- Covers and protects the free end of an aluminium lock bolt; this is the face that meets the locked part.
- Datum: centre of the bolt's end, which is 19.05 mm square.
- Threads in the bolt: M3, 8 mm deep, at (-4.5, 4.5) and (4.5, -4.5) mm.
- Also to be covered: two open 8 mm bores at (-4, -4) and (4, 4) mm.
- The bolt enters a 22 mm square opening and must not catch on its rim.
- 100 N presses on the outer face, which has to be flat with nothing standing proud.
- Often wiped with isopropanol, in a cleanroom.
- 400 needed a year.

The face takes all the contact, so it is stainless 303, milled from flat bar and polished: there is no coating to wear through.

It has the bolt's own 19.05 mm square outline, with 2 mm corners and a 1 mm round on the outer rim to lead it into the opening. Nothing may stand proud, so the two M3 screws are countersunk. A 6.8 mm countersink is 1.7 mm deep; in a plate 3.1 mm thick, 1.4 mm of metal remains under it. The countersinks also end 0.6 mm inside the rounded rim.

Both are cut from the outer side. The inner 0.8 mm of the plate is a smaller square, 17.45 mm wide, which still covers the open bores.

The model, in CadQuery:

```python
"""End plate."""

import cadquery as cq

M3_CLEAR = 3.4
M3_SINK = 6.8
ARM_A = 19.05
END_HOLES = [(-4.5, 4.5), (4.5, -4.5)]
END_T, END_STEP, END_CORNER, END_ROUND = 3.1, 0.8, 2, 1

step = (
    cq.Workplane("XY")
    .rect(ARM_A - 2 * END_STEP, ARM_A - 2 * END_STEP)
    .extrude(END_STEP)
    .edges("|Z")
    .fillet(END_CORNER - END_STEP)
)

plate = (
    cq.Workplane("XY", origin=(0, 0, END_STEP))
    .rect(ARM_A, ARM_A)
    .extrude(END_T - END_STEP)
    .edges("|Z")
    .fillet(END_CORNER)
    .faces(">Z")
    .edges()
    .fillet(END_ROUND)
    .union(step)
    .faces(">Z")
    .workplane(origin=(0, 0, END_T))
    .pushPoints(END_HOLES)
    .cskHole(M3_CLEAR, M3_SINK, 90)
)

result = plate
```
